Several leads, up to 2.2 mm thick, cross over the tail of a drive motor in our robot. They need something to rest on that keeps them off the motor's warm steel and cannot short anything.

Measure from the motor's axis, which is level, and from the tail edge of its can. The can is 35.8 mm in diameter and bare for the first 19 mm; then a steel band of 38 mm begins. Vents in the front and rear sides reach 6.5 mm above and below axis height and start 12.5 mm from the tail edge. They must stay open. The solder tags are behind the tail edge. A shelf passes 42 mm above the axis, and a battery lies 25 mm ahead of it. The load is only the leads' weight. One is enough for the year.

Wood insulates, stays cool to the touch and glues to a steel can, so this is a small pine block with a round seat, routed in one set-up from the flat.

The seat is 36 mm across, 0.2 mm over the can. The block is 12 mm long, which fits on the bare 19 mm with room to spare before the band. It is 32 mm wide, and its feet stop 13 mm above the axis, well over the vents. The seat still wraps about 88 degrees of the can, some 330 mm² of glue.

The flat top lies 22 mm above the axis. That holds the leads 4 mm off the can and 3 mm above the band, so they clear both as they run on. It stays 20 mm below the shelf.

CAD program (FreeCAD, mm):

```python
"""Lead saddle. Sits on the right motor's can, whose axis is the origin, and carries the leads over its tail.

Y is up. Z runs along the axis toward the band, from the block's rear end, which sits 1 mm in from the can's tail edge.
"""

import FreeCAD as App
import Part
from FreeCAD import Vector

CAN_D = 35.8
SADDLE_T = 12
SADDLE_W = 32
SADDLE_LOW = 13
SADDLE_TOP = 22
SADDLE_SEAT = CAN_D + 0.2

block = Part.makeBox(SADDLE_W, SADDLE_TOP - SADDLE_LOW, SADDLE_T, Vector(-SADDLE_W / 2, SADDLE_LOW, 0))
seat = Part.makeCylinder(SADDLE_SEAT / 2, SADDLE_T)

result = block.cut(seat)
Part.show(result)
```
